A patient's back rests against the frame of a powered walking trainer, and this is the cushion's core.

What it must do and fit:
- It is glued to a flat plastic sheet, 250 mm wide, that reaches from 20 to 350 mm above the hip axis.
- Two trunk belts, 50 mm wide and 1.5 mm thick, run across the sheet behind the core, their middles 134 and 205 mm above the hip axis. They come with the corset panels of both sides sewn to them, and are to be threaded through after the core is glued on.
- The shoulder straps cross 345 mm above the hip axis, and the covered core ends beneath them.
- Corset panels begin 94 mm either side of the middle. The core and its 1 mm cloth cover lie between them.
- Just outside those edges, two rows of screw heads stand 10.7 mm forward of the sheet. The back must not touch them.
- Raising one leg takes up to 100 N m at the hip, and the frame's upper half then presses on the back, about 264 mm above the hip axis: 380 N.
- The cover is stretched over the core, and must lie without folds or hard edges.
- 60 a year.

The screw heads set the thickness. At 20 mm the foam stands 9.3 mm above them, so it may be pressed down by a little under half. The 380 N falls on the upper half, about 184 × 161 mm, which is 13 kPa. The slab must be a firm grade that carries this at less than 45% compression; that needs a test with a seated person.

The core is 184 mm wide and 323 mm high. With 1 mm of cloth all round it fits between the corset panels with 1 mm to spare on each side.

Two grooves run right across the back, 54 mm wide and 2.5 mm deep, with their middles 134 and 205 mm above the hip axis. A plain back would leave the two trunk belts no way through: it would fill the 1.5 mm that they need, and the glue would shut them out. The depth takes a belt and the cover's turned-in edge, 1.5 + 1 mm; the grooves stay free of glue. I ask the cover's designer to turn its edge into the grooves at their four mouths, so that 52 × 1.5 mm stays open for the belt.

Over a belt the foam is 17.5 mm thick, with 1 mm of play behind it. At 45% compression the front gives way there by 1 + 7.9 = 8.9 mm, still less than the 9.3 mm above the screw heads.

The order of assembly must still change: with corset panels sewn to it on both sides, a belt cannot be threaded through a groove. I ask the lead engineer to have both belts laid across the sheet first, and the core glued on over them.

I rout it from slab. Sixty a year would not repay a foaming mould, and a router also rounds the front edge, which a flat knife cut cannot do. That edge has a 12 mm radius and the corners 18 mm, so the cover stretches over them smoothly and no ridge presses on the back.

The model, in build123d:

```python
"""Back foam. The origin is the middle of the glued face, 182.5 mm above the hip axis; y points up and z forward, toward the patient."""

from functools import cache
from build123d import *

WING_FROM = 94
CLOTH_T = 1
BACK_PAD_T = 20
CORSET_FROM = 20
CORSET_TO = 345
CUSHION_EDGE = 12
TRUNK_STRAPS = (134, 205)  # heights of the belts' middles over the hip axis
BELT_GROOVE_W = 54
BELT_GROOVE_DEPTH = 2.5  # a belt and the cover's turned-in edge


def rect(x0, x1, y0, y1, r=0):
    with BuildSketch(mode=Mode.PRIVATE) as outline:
        with Locations(((x0 + x1) / 2, (y0 + y1) / 2)):
            RectangleRounded(x1 - x0, y1 - y0, r) if r else Rectangle(x1 - x0, y1 - y0)
    return outline.sketch


def panel(w, h, r=0):
    return rect(-w / 2, w / 2, -h / 2, h / 2, r)


def prism(sketch, z0, z1, mode=Mode.ADD, plane=Plane.XY):
    """Extrudes a sketch from z0 to z1 of a plane."""
    extrude(plane.offset(z0) * sketch, z1 - z0, dir=plane.z_dir, mode=mode)


def back_cushion(grow, z0):
    with BuildPart() as cushion:
        prism(panel(2 * (WING_FROM - 1 - CLOTH_T + grow), CORSET_TO - CORSET_FROM + 2 * (grow - CLOTH_T), 18 + grow), z0, BACK_PAD_T + grow)
        fillet(cushion.edges().group_by(Axis.Z)[-1], CUSHION_EDGE + grow)
    return cushion.part


@cache
def make_back_foam():
    """The trunk belts cross behind it in two grooves, which stay free of glue."""
    blank = back_cushion(0, 0)
    with BuildPart() as foam:
        add(blank)
        for height in TRUNK_STRAPS:
            y = height - (CORSET_FROM + CORSET_TO) / 2
            prism(rect(-WING_FROM, WING_FROM, y - BELT_GROOVE_W / 2, y + BELT_GROOVE_W / 2), 0, BELT_GROOVE_DEPTH, Mode.SUBTRACT)
    return foam.part


result = make_back_foam()
```
